Eight server sleds stand side by side on a sheet floor. You are designing the upright wall that parts two pairs of them and helps to carry the floor. It takes about 220 N, spread along its length.

Datum: floor top, and front face of the rear bulkhead; y runs forward.

- The roof's inner face is 255.2 above the floor.
- The bulkhead, 1.2 thick, offers two slots 1.4 wide and 12.2 high, centred at z = 113.6 and 141.6.
- Screw heads on the bulkhead stand out 2.4 in your plane.
- Floor and roof have rivet holes 7.7 to one side of your middle plane, at y = 80.8, 240.8, 395.8 and 552.8.
- The chassis front is at y = 575.8.
- Sleds pass 1.8 from your middle plane on either side. One of them needs a runner 1.2 high under its near edge.

Each chassis has a left and a right position, mirrored. 8,000 a year in all.

A sheet on edge is very stiff. With 1.2 mm galvanised steel, 255 deep, the load gives 220 x 572 / 8 = 15.7 N m, and 15,700 / (1.2 x 255² / 6) = 1.2 MPa. Thickness is set by handling and riveting, not by load.

The section is a C. Both flanges turn to the same side and reach 13 mm from the middle plane. The lower one is also the sled's runner, since it is just 1.2 thick and its rivets are countersunk.

Two tabs, 12 high, enter the bulkhead's slots and hold the rear end up. The rest of the sheet starts 3 mm in front of the bulkhead, 0.6 clear of the screw heads.

Top and bottom are alike, with the tabs placed evenly about mid-height. Turned over, the same piece fits the other side. One progressive die therefore makes all 8,000.

The model, in CadQuery:

```python
"""Partition. Here y runs from the chassis's rear face; the brief's y = 0, the bulkhead's front face, lies at y = 219.2."""

import cadquery as cq

HEIGHT = 307.4
FRONT = 795
T = 1.2
ROOF = HEIGHT - T
FLANGE = 13
SIDES = (-1, 1)
RIVET_HOLE = 3.1
RIVET_SINK = 4.5
RIVET_EDGE = 7.7
TAB = 12
BULKHEAD = 218
SLED_FLOOR = 51
COLUMN_Y = BULKHEAD + T
PARTITION_Y = COLUMN_Y + 3                      # clear of the screw heads on the bulkhead
COLUMN_H = ROOF - SLED_FLOOR
PARTITION_TABS = [COLUMN_H / 2 + s * 14 for s in SIDES]
PARTITION_RIVETS = [(RIVET_EDGE, y, z) for z in (0, COLUMN_H) for y in (300, 460, 615, 772)]


def rivet_form(d, grip):
    sink = (RIVET_SINK - RIVET_HOLE) / 2
    r, z = d / 2, grip / 2
    return (
        cq.Workplane("XZ")
        .polyline([(0, -z), (r + sink, -z), (r, sink - z), (r, z - sink), (r + sink, z), (0, z)])
        .close()
        .revolve(360, (0, 0), (0, 1))
    )


start = PARTITION_Y
length = FRONT - 1 - start

# channel with an inside radius of one thickness
inside = (
    cq.Workplane("XY", origin=(T / 2, start, T))
    .box(FLANGE - T / 2, length, COLUMN_H - 2 * T, centered=False)
    .edges("|Y and <X")
    .fillet(T)
)
partition = (
    cq.Workplane("XY", origin=(-T / 2, start, 0))
    .box(FLANGE + T / 2, length, COLUMN_H, centered=False)
    .edges("|Y and <X")
    .fillet(2 * T)
    .cut(inside)
)

for z in PARTITION_TABS:    # these rest in the bulkhead, so that the partition carries the sled floor
    tab = cq.Workplane("XY", origin=(0, BULKHEAD - 2, z)).box(
        T, start - (BULKHEAD - 2), TAB, centered=(True, False, True)
    )
    partition = partition.union(tab)

cutter = rivet_form(RIVET_HOLE, 2 * T)
for place in PARTITION_RIVETS:
    partition = partition.cut(cutter.translate(place))

result = partition
```
